Inside a waitress-shaped robot, one upright carries shoulders, torso and head. It stands on a steel deck, the datum, and passes a 42 mm square opening in a second deck 123 mm higher. Angles hold it at both decks with one crosswise M8 bolt each, at 28 and 151 mm. The shoulder beam's flat saddle lies on its front, held by two M8 bolts from front to back at 781 and 871 mm and levelled by two 4 mm spring pins at 762 and 890 mm. The head's bracket takes two M4 bolts from front to back at 1,117 and 1,147 mm. At worst the shoulders bring 98 N acting 348 mm ahead of the upright's axis and 211 mm to one side, and 200 N acting 286 mm ahead and 243 mm to the same side. Leads are tied along it. It should be light, since weight up high makes the robot tip.

A square tube gives flat faces to the angles, the saddle and the bracket, and 40 × 40 × 3 passes the deck's opening with 1 mm to spare all round. In 6063-T6 aluminium it weighs about 1.3 kg; steel of the same section would weigh 3.9 kg.

The worst moments are 91 N m forward and 69 N m sideways. Through the bolt holes that makes about 40 MPa, so stiffness matters more: the shoulders move forward by about 3 mm.

It is sawn to 1,160 mm, which leaves 13 mm above the top bolt, and cross-drilled in a jig. Bolts tightened across a hollow tube would pull its 3 mm walls in. At each bolt one wall is therefore opened, to 14 mm for M8 and 10 mm for M4, so that a sleeve can enter and stand on the opposite wall. The two pin holes go through the front wall only.

The part in CadQuery (millimetres):

```python
"""Mast."""

import cadquery as cq

LEFT = (1, 0, 0)
BACK = (0, 1, 0)
FRONT = (0, -1, 0)
CLEAR = {3: 3.4, 3.5: 3.9, 4: 4.5, 5: 5.5, 6: 6.6, 8: 9}  # clearance holes
HEAD_BOLTS_Z = (1382, 1412)
SHOULDER_Z = 1091
CHASSIS_T = 4
CHASSIS_Z = 70
CHASSIS_TOP = CHASSIS_Z + CHASSIS_T
LOWER_PILLAR = 188
UPPER_PILLAR = 120
DECK_T = 3
MIDDLE_TOP = CHASSIS_TOP + LOWER_PILLAR + DECK_T
UPPER_TOP = MIDDLE_TOP + UPPER_PILLAR + DECK_T
DECK_TOPS = (MIDDLE_TOP, UPPER_TOP)
MAST = 40
MAST_WALL = 3
MAST_R = 4
MAST_TOP = 1425
SLEEVE_D = {4: 10, 8: 14}
ANGLE_HOLE = 28
BEAM_PITCH = 90
BEAM_PIN_PITCH = 128
BEAM_PIN = (4, 16, 0.8)
BEAM_PINS = [(0, SHOULDER_Z + i * BEAM_PIN_PITCH / 2) for i in (1, -1)]
MAST_HOLES = [*[(z + ANGLE_HOLE, LEFT, 8) for z in DECK_TOPS], *[(SHOULDER_Z + i * BEAM_PITCH / 2, BACK, 8) for i in (1, -1)],
              *[(z, FRONT, 4) for z in HEAD_BOLTS_Z]]  # height, the side that the sleeve enters from, and the bolt


def facing(y, z=0):
    """A sketch plane across the robot, with x to its left and z up; it looks forward."""
    return cq.Plane((0, y, z), LEFT, FRONT)


def box_section(wide, high, wall, radius, length):
    outer = cq.Workplane("XY").rect(wide, high).extrude(length).edges("|Z").fillet(radius)
    inner = (
        cq.Workplane("XY")
        .rect(wide - 2 * wall, high - 2 * wall)
        .extrude(length)
        .edges("|Z")
        .fillet(radius - wall)
    )
    return outer.cut(inner)


mast = box_section(MAST, MAST, MAST_WALL, MAST_R, MAST_TOP - MIDDLE_TOP)
for z, way, bolt in MAST_HOLES:
    plane = cq.Plane(origin=(0, 0, z - MIDDLE_TOP), normal=way)
    mast = mast.cut(cq.Workplane(plane).circle(CLEAR[bolt] / 2).extrude(MAST, both=True))
    mast = mast.cut(cq.Workplane(plane).circle(SLEEVE_D[bolt] / 2).extrude(MAST))

# the saddle's pins, in the front wall only
pins = cq.Workplane(facing(0, -MIDDLE_TOP)).pushPoints(BEAM_PINS).circle(BEAM_PIN[0] / 2).extrude(MAST)

result = mast.cut(pins)
```
